- Contact piece on the front of a steel busbar casing. Joint screws clamp a steel sleeve onto it, which earths the joint.
- We need 6,000 a year.
- Datums: joint middle (x), casing front (y, rearward), mid-height (z).
- Casing: front 77 mm high, steps at y 13.5. Each step has a slot from x 71.2 to 87.3, z 37.4 to 41.2 from the middle.
- Sleeve: its flat face lies 1 mm in front of the casing; its sides are 40.5 mm from mid-height as far back as y 10.5.
- M4 screws at x 78, z ±33.5, tightened to 2 Nm.
- Stud heads 4.6 mm across stand on the casing front at x 89, z ±30.
- A rubber dust lip, x 87.5 to 88.5, presses on the strap's front and round both corners to y 6.
- Earth fault: 1.4 kA for one second. Indoors, but water can reach it.

The sleeve stands 1 mm off the casing, so a 1 mm strip fills that gap and is clamped face to face. At 2 Nm each M4 screw presses with about 2 / (0.2 x 0.004) = 2,500 N. Galvanised DX51D spot-welds to the steel casing; the contact faces are masked when it is painted.

It is stamped and bent into a U over the casing's front.

- **Legs:** 15.5 mm wide in 16.1 mm slots, they place the strap within 0.3 mm either way before welding.
- **Screw holes:** 5.5 mm, clear of the M4 thread. They lie about 1.5 mm from the bends, so they are drilled afterwards.
- **Far edge:** the strip runs round both corners to x 88.5, to give the dust lip a face. Openings 5.2 mm wide clear the stud heads.
- **Feet:** beside the legs, 6 mm wide feet turn outward in front of the steps. A 1.5 mm cut parts them, so that each leg can run straight back.

Two open slots, 6.5 mm wide, enter from the near edge.

CAD program (build123d, mm):

```python
"""Earth strap. x and z are as in the brief; y = 0 lies 18 mm behind the casing's front, so the front is at y = -18."""

from build123d import *

HEIGHT = 92
DEPTH = 27.5
TOP, BACK = HEIGHT / 2, 9.5
WEB, STEP, SHOULDER = BACK - DEPTH, -4.5, 38.5
PLAY = 0.3
STRAP_T, STRAP_X, STRAP_END, LEG_END, LEG_Y = 1, 71.5, 90.5, 87, -1
FOOT_X = 88.5
FOOT_END = 94.5
FOOT_Z = 45
CORNER_Z = 35.5
FORK_X, FORK_Z, FORK_D = 76, 26.5, 6.5
NUT_X = 78
NUT_Z = 33.5
NUT_PILOT = 5.5
STUD_X = 89
STUD_Z = 30
STUD_ROOM = 5.2
SIDES = (1, -1)


def across(x):
    """The plane (y, z) at x; it faces right."""
    return Plane.YZ.offset(x)


def upright(y):
    """The plane (x, z) at y; it faces the front."""
    return Plane.XZ.offset(-y)


def pad(plane, u, v, depth, taper=0, mode=Mode.ADD):
    """Extrudes the rectangle that spans u and v; a single number spans both sides of the middle."""
    u, v = (s if isinstance(s, tuple) else (-s, s) for s in (u, v))
    with BuildSketch(plane) as sketch:
        with Locations((sum(u) / 2, sum(v) / 2)):
            Rectangle(abs(u[1] - u[0]), abs(v[1] - v[0]))
    extrude(sketch.sketch, abs(depth), dir=plane.z_dir * depth, taper=taper, mode=mode)


def both_sides(half):
    return [(u, -v) for u, v in reversed(half)] + half


def bent(plane, line, thickness, radius):
    """The section of a strip that is bent along its middle line."""
    with BuildSketch(plane) as section:
        with BuildLine():
            FilletPolyline(line, radius=radius + thickness / 2)
        trace(line_width=thickness)
    return section.sketch.clean()


STRAP_Y, STRAP_Z, FOOT_Y = WEB - STRAP_T / 2, SHOULDER + PLAY + STRAP_T / 2, STEP - PLAY - STRAP_T / 2
LEG_LINE = both_sides([(STRAP_Y, STRAP_Z), (LEG_Y, STRAP_Z)])
FOOT_LINE = both_sides([(STRAP_Y, STRAP_Z), (FOOT_Y, STRAP_Z), (FOOT_Y, FOOT_Z)])
FOOT_ROOT, RELIEF_Y = WEB + 3 * STRAP_T, FOOT_Y - 2.5 * STRAP_T

with BuildPart() as strap:
    extrude(bent(across(FOOT_X), FOOT_LINE, STRAP_T, STRAP_T), FOOT_END - FOOT_X, dir=(1, 0, 0))
    pad(upright(FOOT_ROOT), (STRAP_END, FOOT_END), TOP, DEPTH, mode=Mode.SUBTRACT)
    extrude(bent(across(STRAP_X), LEG_LINE, STRAP_T, STRAP_T), FOOT_X - STRAP_X, dir=(1, 0, 0))
    pad(upright(RELIEF_Y), (LEG_END, FOOT_X), TOP, -DEPTH, mode=Mode.SUBTRACT)
    for side in SIDES:
        with BuildSketch(upright(WEB)):
            with Locations((STRAP_X, side * FORK_Z)):
                SlotCenterToCenter(2 * (FORK_X - STRAP_X), FORK_D)
            with Locations((STRAP_END, side * STUD_Z)):
                SlotCenterToCenter(2 * (STRAP_END - STUD_X), STUD_ROOM)
            with Locations((NUT_X, side * NUT_Z)):
                Circle(NUT_PILOT / 2)
        extrude(amount=STRAP_T, mode=Mode.SUBTRACT)
        pad(upright(FOOT_ROOT), (FOOT_X, FOOT_END), (side * CORNER_Z, side * TOP), DEPTH, mode=Mode.SUBTRACT)

result = strap.part
```
